The electronics of a prosthetic knee lie in a case in the front of the shin, and this part closes it. The wearer kneels on it with 736 N and may fall on it with 5 kN. From the joint face, the case has a mouth of 36.6 × 77.6 mm, a gasket 2.5 mm wide round it, and a flange of 51.6 × 86 mm on a metal frame. Six M2.5 screws stand 23.2 mm to either side of the middle, at mid-length and 32 mm up and down. Inside must fit a cell of 34 × 50 × 10 mm between two 1 mm foam pads; the stack may reach 2 mm into the case. A rubber cover lies 13 mm outside the joint and curves back at the long sides. The joint must keep water out. Annual need: 1,000.

This lid is a kneecap first and a cover second, so it is milled from 7075 and anodised. Kneeling spreads 736 N over the face, or 0.26 MPa. As a simply supported plate 36.6 mm wide and 2.5 mm thick it sees 0.75 × 0.26 × (36.6 / 2.5)² = 42 MPa, and a 5 kN fall gives about 280 MPa.

The pocket is 10.1 mm deep, so the cell and its pads reach only 1.9 mm into the case. The walls are 1.8 mm thick, and a 2.5 mm flange carries the six screws and presses the gasket.

A 3 mm bevel round the top follows the curve of the cover. It would leave only 0.9 mm of metal at the pocket's corner. A 2 mm cove inside brings that back to about 1.7 mm.

The part in build123d (millimetres):

```python
"""Board lid."""

from build123d import *

CASE_WALL = 1.2
BOARD_CASE = (39, 80, 9.8)
LID_H, LID_FACE, LID_WALL, LID_FLANGE, LID_CORNER, LID_BEVEL, LID_COVE = 12.6, 2.5, 1.8, 2.5, 4.2, 3, 2
CASE_FLANGE = (51.6, 86)
MODULE_SCREWS = [(side * 23.2, y) for side in (1, -1) for y in (-32, 0, 32)]


def lid_outline(wall=0):
    with BuildSketch() as sketch:
        RectangleRounded(*(size - 2 * CASE_WALL + 2 * wall for size in BOARD_CASE[:2]), LID_CORNER + wall)
    return sketch.sketch


with BuildPart() as part:
    extrude(lid_outline(LID_WALL), LID_H)
    chamfer(part.faces().sort_by(Axis.Z)[-1].edges(), LID_BEVEL)
    with BuildSketch():
        RectangleRounded(*CASE_FLANGE, 4)
    extrude(amount=LID_FLANGE)
    extrude(lid_outline(), LID_H - LID_FACE, mode=Mode.SUBTRACT)
    fillet(part.faces().filter_by(Axis.Z).sort_by(Axis.Z)[-2].edges(), LID_COVE)
    with Locations(*MODULE_SCREWS):
        Hole(1.4)

result = part.part
```
